- Ballast and load-bearing floor of a lamp base; at least 2.2 kg.
- Datum: the column's axis, on the centreline, 52 mm from the rear outside edge of the cover; y points to the rear.
- It backs the top sheet of a folded cover that is 188.6 × 340.6 mm inside, with skirts 10.8 mm deep.
- Two M6 screws come up into the column at x = ±6.5, y = 0, each on an 11.8 mm washer.
- Four feet take M3 screws at x = ±85, y = 41.5 and −280.5. A cord cover takes two more at x = ±20, y = 28.
- A 6.3 × 3.6 mm cord enters from the rear, 5.5 mm below the top sheet, and turns up at y = 5.5.
- A cord clamp, 22 wide, 8 long and 9 mm high, sits at y = 35, centred on the cord. It must hold 156 N to the rear.
- An adult may step on the base: 700 N.
- Dry rooms; 1,200 a year.

One flat steel plate gives both the mass and the strength. At 187 × 339 × 5 mm it weighs about 2.5 kg and clears the cover by 0.8 mm all round.

The feet are 322 mm apart lengthwise. With 700 N in the middle, the bending moment is 56 N·m and the stress about 72 MPa, well below the 235 MPa yield of S235.

An 8 mm channel, open at the rear, lets the cord lie partly within the plate. It widens to a 22.6 × 8.6 mm pocket for the clamp, whose shoulders carry the cord's pull. The channel stops short of the 6.6 mm bolt holes and leaves 2.6 mm of steel, so both washers seat fully.

The outline, pocket and bolt holes are laser-cut. The six M3 holes are smaller than the plate is thick, so they are drilled and tapped. Zinc plating protects the steel.

The model, in CadQuery:

```python
"""Weight. A solid plate that backs the whole cover, with a channel for the cord and a pocket for its clamp."""

import cadquery as cq

BASE_W = 191
BASE_L = 343
BASE_BACK = 52
WEIGHT_T, WEIGHT_INSET, WEIGHT_R = 5, 2, 3
FOOT_INSET = 8.5
BOLT_HOLE = 6.6
BOLT_SPAN = 13
SMALL_D = 3
CHANNEL_W = 8
CHANNEL_Y = 7.5
CLAMP_W = 22
CLAMP_L = 8
CLAMP_Y = 35
CLAMP_PLAY = 0.6
TRAY_SPAN = 40
TRAY_Y = 28
BASE_Y, WEIGHT_W, WEIGHT_L = BASE_BACK - BASE_L / 2, BASE_W - 2 * WEIGHT_INSET, BASE_L - 2 * WEIGHT_INSET
FOOT_SPOTS = [(u * (WEIGHT_W / 2 - FOOT_INSET), BASE_Y + v * (WEIGHT_L / 2 - FOOT_INSET)) for u in (-1, 1) for v in (-1, 1)]
TRAY_SPOTS = [(u * TRAY_SPAN / 2, TRAY_Y) for u in (-1, 1)]
BOLT_SPOTS = [(u * BOLT_SPAN / 2, 0) for u in (-1, 1)]

plate = (
    cq.Workplane("XY")
    .center(0, BASE_Y)
    .rect(WEIGHT_W, WEIGHT_L)
    .extrude(WEIGHT_T)
    .edges("|Z")
    .fillet(WEIGHT_R)
)
channel = (
    cq.Workplane("XY")
    .center(0, CHANNEL_Y + BASE_BACK / 2)
    .slot2D(BASE_BACK + CHANNEL_W, CHANNEL_W, 90)
    .extrude(WEIGHT_T)
)
clamp = (
    cq.Workplane("XY")
    .center(0, CLAMP_Y)
    .rect(CLAMP_W + CLAMP_PLAY, CLAMP_L + CLAMP_PLAY)
    .extrude(WEIGHT_T)
    .edges("|Z")
    .fillet(1)
)
bolts = cq.Workplane("XY").pushPoints(BOLT_SPOTS).circle(BOLT_HOLE / 2).extrude(WEIGHT_T)
screws = cq.Workplane("XY").pushPoints(FOOT_SPOTS + TRAY_SPOTS).circle(SMALL_D / 2).extrude(WEIGHT_T)

weight = (
    plate.cut(channel)
    .cut(clamp)
    .edges("|Z")
    .filter(lambda e: abs(abs(e.Center().x) - CHANNEL_W / 2) < 0.01 and e.Center().y > CHANNEL_Y + 1)
    .fillet(1.5)
    .cut(bolts)
    .cut(screws)
)

result = weight
```
